This piece joins the forearm cuff of a hand therapy splint to its hand part, and sets both the length and the wrist angle. Take the wrist axis as datum. Two M4 studs rise from the cuff 24 and 45 mm behind it at the shortest setting, and the piece must slide at least 30 mm forward over them before knobs clamp it. At the wrist a 28 mm round head with 45 radial face teeth lies on top. A self-clinching M4 stud on the axis, set from below with its head flush, draws it down, and a 2.5 mm pin standing 7 mm behind the axis limits its swing to one tooth either way; stud and pin are both held in this piece. Bending reaches 11.4 N m at the front stud. Rental use is rough, with 500 pieces a year.

Bending of 11.4 N m in a thin piece decides the alloy. I mill it from 7075 and anodise it. The bar is 13 × 5 mm, and its weakest section is along the slot: (13 − 4.3) × 5² / 6 = 36 mm³, or 314 MPa. 6061 would yield there, while 7075 yields near 500 MPa. Long life at this stress is to be tested.

One slot serves both studs. Its end centres are 53 mm apart, and less the 21 mm between the studs that gives 32 mm of travel. The slot's ends are also the stops.

The front widens to a 28 mm disc with 45 face grooves, so the wrist locks by shape in steps of 8° and cannot creep. The middle of the disc is sunk by 1 mm over 21 mm, so only the outer ring of teeth bears, where the lever is longest. Fillets of 6 mm lead from bar to disc. The stud's seat is a plain 4 mm hole. 7075 is too hard for common clinch studs, so the stud must be of the hardened kind made for stainless sheet. The pin's hole is 0.02 mm under size for a press fit. Everything is cut in one set-up.

CAD program (build123d, mm):

```python
"""Spine. x runs forward, with the wrist axis at x = -79; the underside, which lies on the cuff, is z = 0."""

import math
from build123d import *

DOWEL_D = 2.5
PIN_GRIP = 0.02  # the seats of the m6 pins are reamed so much under size
SPINE_X, SPINE_W, SPINE_T, SPINE_SLOT = -166, 13, 5, (-156, -103)
STUD_SEAT = 4
STUD_HOLE = 4.3
WRIST_X = -79
WRIST_SWING = 8
DOME_D = 28
SERRATION_R, SERRATION_MESH, SERRATION_RELIEF = (10, 14.5), 0.5, (21, 1)  # face teeth lock the wrist, one to each step of its swing
WRIST_STOP_R = 7
DOWN = (Align.CENTER, Align.CENTER, Align.MAX)


def tan(angle):
    return math.tan(math.radians(angle))


def bore(diameter, depth, lead_in=0.0):
    """A flat-bottomed hole down from the present locations."""
    Cylinder(diameter / 2, depth, align=DOWN, mode=Mode.SUBTRACT)
    if lead_in:
        Cone(diameter / 2, diameter / 2 + lead_in, lead_in, align=DOWN, mode=Mode.SUBTRACT)


def from_above(z, points):
    return Locations(*((x, y, z) for x, y in points))


def vee(start, end):
    """The groove that a 90 degree cutter leaves under z = 0 on its way along x, from one (x, depth) to another, where it stops."""
    section = lambda x, depth, side: Face(Wire.make_polygon([(x, 0, -depth), (x, depth, 0), (x, side * depth, 0)]))
    with BuildPart() as groove:
        loft([section(*start, -1), section(*end, -1)])
        revolve(section(*end, 0), Axis((end[0], 0, 0), (0, 0, start[0] - end[0])), 180)
    return groove.part


SERRATIONS = 360 // WRIST_SWING
SERRATION_PATH = [(r, SERRATION_MESH / 2 + r * tan(WRIST_SWING / 4)) for r in SERRATION_R]  # radius and depth at both ends of a groove
WRIST_STOP = (WRIST_X - WRIST_STOP_R, 0)


def serrate(place):
    """Cuts a Hirth ring and its relief down from that place."""
    with Locations(place):
        bore(*SERRATION_RELIEF)
        with PolarLocations(0, SERRATIONS):
            add(vee(*SERRATION_PATH), mode=Mode.SUBTRACT)


def spine_outline():
    with BuildSketch() as outline:
        with Locations(((SPINE_X + WRIST_X) / 2, 0)):
            RectangleRounded(WRIST_X - SPINE_X, SPINE_W, 4)
        with Locations((WRIST_X, 0)):
            Circle(DOME_D / 2)
        fillet([v for v in outline.vertices() if abs(abs(v.Y) - SPINE_W / 2) < 1e-3 and WRIST_X - DOME_D / 2 < v.X], 6)
        SlotCenterPoint((sum(SPINE_SLOT) / 2, 0), (SPINE_SLOT[1], 0), STUD_HOLE, mode=Mode.SUBTRACT)
    return outline.sketch


with BuildPart() as spine:
    extrude(spine_outline(), amount=SPINE_T)
    serrate(Pos(WRIST_X, 0, SPINE_T))
    with from_above(SPINE_T, [(WRIST_X, 0)]):
        bore(STUD_SEAT, SPINE_T)
    with from_above(SPINE_T, [WRIST_STOP]):
        bore(DOWEL_D - PIN_GRIP, SPINE_T)

result = spine.part
```
